A screw presses the brake shoe of a dividing head against its spindle and draws it back again. Measure along the screw from the face that presses the shoe, in mm, with the shoe just touching.

- **Shoe:** it doesn't turn. It has a T-slot, 10 wide and 3 high, under lips 3 thick with a 7.4 gap between them. Its outer end is at 6.
- **Nut:** fixed, threaded M12 from 8 to 24. The screw must go in from outside, shoe end first, before the shoe is hung on.
- **Handle's hub:** a hexagon socket, 10 across flats and 9 deep, with an M5 set screw 4.5 from its mouth. It must be possible to shift the handle round as the brake wears.

The hand gives 150 N at 60 from the axis, which we estimate to press with 6.5 kN. The brake must stay locked when the hand lets go. Coolant reaches the outer end. One per head, 600 heads a year.

The screw pushes hard, pulls lightly and must pass through its own nut. A button 9.6 mm across does all three: it is smaller than the nut's thread, which is about 10.1 mm inside, and it still hooks 1.1 mm behind the shoe's lips on each side. The neck is 3.6 mm long for the 3 mm lips, so the shoe hangs loosely and isn't twisted.

The neck, 7 mm across, is the weakest section: 6,500 N / 38.5 mm² = 169 MPa. 42CrMo4 carries that with a good margin. The piece is turned from bar, the hexagon milled, and then blackened.

The M12 thread climbs only 1.75 / (π × 10.9), about 3 degrees, so friction holds it locked.

The thread ends at 25 mm, which keeps the hub 1 mm off the nut, so the screw can follow wear. The hexagon, 9.92 mm across flats and 8.5 mm long, lets the hub go on in steps of 60 degrees, or 0.29 mm of screw travel.

The model, in build123d:

```python
"""Brake screw."""

from build123d import *

RING_FIT = 0.08
BRAKE_THREAD = 12
BUTTON_D = 9.6
BUTTON_T = 2.9
NECK_D = 7
NECK_END = 6.5
BRAKE_SHANK_L = 25
HEX = 10
HEX_L = 9


def chamfered(points):
    """The corners (r, z) of a turned section; a third number is a chamfer."""
    corners = []
    for before, (r, z, *size), after in zip(points[-1:] + points, points, points[1:] + points[:1]):
        for other in (before, after) if size else ():
            corners.append(tuple(Vector(r, z) + Vector(other[0] - r, other[1] - z).normalized() * size[0])[:2])
        corners += [] if size else [(r, z)]
    return corners


def turned(points):
    with BuildPart() as body:
        with BuildSketch(Plane.XZ):
            Polygon(*chamfered(points), align=None)
        revolve()
    return body.part


BRAKE_SCREW = [
    (0, 0), (BUTTON_D / 2, 0, 0.3), (BUTTON_D / 2, BUTTON_T), (NECK_D / 2, BUTTON_T), (NECK_D / 2, NECK_END),
    (BRAKE_THREAD / 2, NECK_END, 1.2), (BRAKE_THREAD / 2, BRAKE_SHANK_L), (0, BRAKE_SHANK_L),
]
STEM_L = HEX_L - 0.5

with BuildPart() as screw:
    add(turned(BRAKE_SCREW))
    with BuildSketch(Plane.XY.offset(BRAKE_SHANK_L)):
        RegularPolygon((HEX - RING_FIT) / 2, 6, major_radius=False)
    extrude(amount=STEM_L)

result = screw.part
```
